A small spool valve tells a gas-driven pump when to reverse. This part is the liner that its spool runs in. Measure from its middle, along its axis.

- Fits a plastic barrel with a 14 mm bore, from -16 to 16 mm, and must stay put when the spool knocks on either end.
- Ways in the barrel at -8.5, 0 and 8.5 mm: signal, vent, signal. They must be sealed from each other and from the supply gas round both barrel ends.
- The spool is 7.92 mm in diameter, with two O-rings (5 x 1.8) that cross the signal ports. It shifts 5 mm and can run on 3.5 mm at each end, until an 11 mm head or a 12 mm clip lands on the liner. These stand 28.5 mm from the spool's middle.
- Supply must still get in when an end is covered.
- Dry or damp gas, 8.6 bar.
- One per pump, 2,000 pumps a year.

Rubber rings slide over the ports here, so the ports must be small and free of burrs. I use four 1 mm holes at each place, in free-cutting brass C360. The sleeve is turned and cross-drilled, the 8 mm bore is reamed last to take off the burrs, and tumbling rounds the edges.

The ends lie at ±22.5 mm. With the spool shifted 2.5 mm from the middle, its stop is then 28.5 - 2.5 - 22.5 = 3.5 mm away, as asked. Extra holes at ±20 mm let supply in when a head covers the end.

Outside, 13.9 mm fits the barrel. Four O-rings, 11.5 x 1.5, sit between and beyond the three ways. Their grooves leave 1.25 mm, a squeeze of 17%. Shallow grooves at the ways spread gas to all four holes, so the sleeve can sit at any angle.

A 17 mm flange bears on one end of the barrel and a 14 mm circlip holds the other. Bevels at both ends of the bore lead the spool's O-rings in.

The model, in CadQuery:

```python
"""Pilot sleeve."""

from math import radians, tan
import cadquery as cq

LEAD_IN = tan(radians(60))
SLEEVE_PLAY = 0.1
PILOT_D = 14
PILOT_BORE = 8
PILOT_X = 22.5
BLOCK_X = 16
PILOT_LEAD = 0.5
PILOT_NECK, PILOT_FLANGE, FLANGE_X, LAND_X = 11.5, 17, BLOCK_X + 2, BLOCK_X + 2.5
PILOT_PITCH, PILOT_FEED, PILOT_HOLE = 8.5, 20, 1
PILOT_PORTS = [-PILOT_PITCH, 0, PILOT_PITCH]  # signal, vent, signal
PILOT_RINGS = [(k + 0.5) * PILOT_PITCH for k in range(-2, 2)]
PILOT_GROOVES = [(PILOT_RINGS + PILOT_PORTS, 2, PILOT_NECK), ([BLOCK_X + 0.65], 1.3, 13.4)]  # the last for a circlip DIN 471 14
PILOT_HOLES = [-PILOT_FEED, *PILOT_PORTS, PILOT_FEED]


def grooves(body, centres, width, root):
    """Turned grooves along z."""
    for z in centres:
        ring = cq.Workplane("XY", origin=(0, 0, z - width / 2)).circle(root).circle(root / 2).extrude(width)
        body = body.cut(ring)
    return body


def cross_holes(body, centres, d):
    for plane in ("YZ", "XZ"):
        drills = cq.Workplane(plane).pushPoints([(0, z) for z in centres]).circle(d / 2).extrude(20, both=True)
        body = body.cut(drills)
    return body


r, bore, neck, flange = (PILOT_D - SLEEVE_PLAY) / 2, PILOT_BORE / 2, PILOT_NECK / 2, PILOT_FLANGE / 2
mouth, lead_x = bore + PILOT_LEAD, PILOT_X - PILOT_LEAD * LEAD_IN

sleeve = (
    cq.Workplane("XZ")
    .polyline([
        (bore, -lead_x), (mouth, -PILOT_X), (neck, -PILOT_X), (neck, -FLANGE_X), (flange, -FLANGE_X),
        (flange, -BLOCK_X), (r, -BLOCK_X), (r, LAND_X), (neck, LAND_X), (neck, PILOT_X),
        (mouth, PILOT_X), (bore, lead_x),
    ])
    .close()
    .revolve(360, (0, 0, 0), (0, 1, 0))
)
for groove in PILOT_GROOVES:
    sleeve = grooves(sleeve, *groove)
sleeve = cross_holes(sleeve, PILOT_HOLES, PILOT_HOLE)

result = sleeve
```
